- Outer pane in the door of a powder-coating chamber. It keeps hands and knocks away from the thick pressure window behind it, and users must still see the vessel through it during a run.
- Datum: the back of the door cover's steel front sheet, and the centre of the opening in it. The opening is 125 x 200 mm, with corners of 30 mm radius.
- The pane lies against the back of that sheet, which is painted and flat round the opening.
- The pressure window's metal frame begins 4 mm behind the sheet and must not touch the pane.
- No pressure acts on it. It bears its own weight as the door swings.
- The door behind reaches 80 °C. The outside is wiped with ordinary cleaners.
- 30 a year.

Only 4 mm is free between the cover's sheet and the window's frame. A 3 mm pane leaves 1 mm of air, so a knock on the cover doesn't pass straight into the frame.

I use soda-lime sheet glass, tinted dark grey and thermally toughened. Left as ordinary sheet, a 3 mm pane would break under a hard knock into long, sharp shards, right where hands are; toughened, it stands harder knocks and breaks into small, blunt pieces. It carries no pressure, so it needs neither the thickness nor the borosilicate of a vacuum window, and unlike clear plastic it isn't scratched by wiping.

The pane is 141 x 216 mm with 38 mm corners, which is the opening plus 8 mm all round. That margin, less 0.5 mm for the ground edge, is the bonding face. The pane weighs about 29,200 mm² x 3 mm x 2.5 g/cm³ = 0.22 kg, or 2.2 N on some 4,700 mm² of adhesive, so it needs no clips or holes.

It is cut from the sheet and its edges are ground, since cracks start at the chips that cutting leaves. Only then is it toughened, as it can't be cut or ground afterwards. The grinding leaves a bevel of 0.5 mm round both faces.

The part in OpenSCAD (millimetres):

```openscad
// Guard pane: soda-lime glass, tinted dark grey, thermally toughened after cutting and grinding.

$fn = 192;

WINDOW = [125, 200];
WINDOW_R = 30;
PANE_T = 3;
PANE_LAP = 8;
PANE_BEVEL = 0.5;  // ground round both faces

module oblong(width, height, radius) {
    offset(r = radius)
        square([width - 2 * radius, height - 2 * radius], center = true);
}

module window(by = 0) {
    oblong(WINDOW[0] + 2 * by, WINDOW[1] + 2 * by, WINDOW_R + by);
}

hull() {
    linear_extrude(height = PANE_T)
        window(PANE_LAP - PANE_BEVEL);
    translate([0, 0, PANE_BEVEL])
        linear_extrude(height = PANE_T - 2 * PANE_BEVEL)
            window(PANE_LAP);
}
```
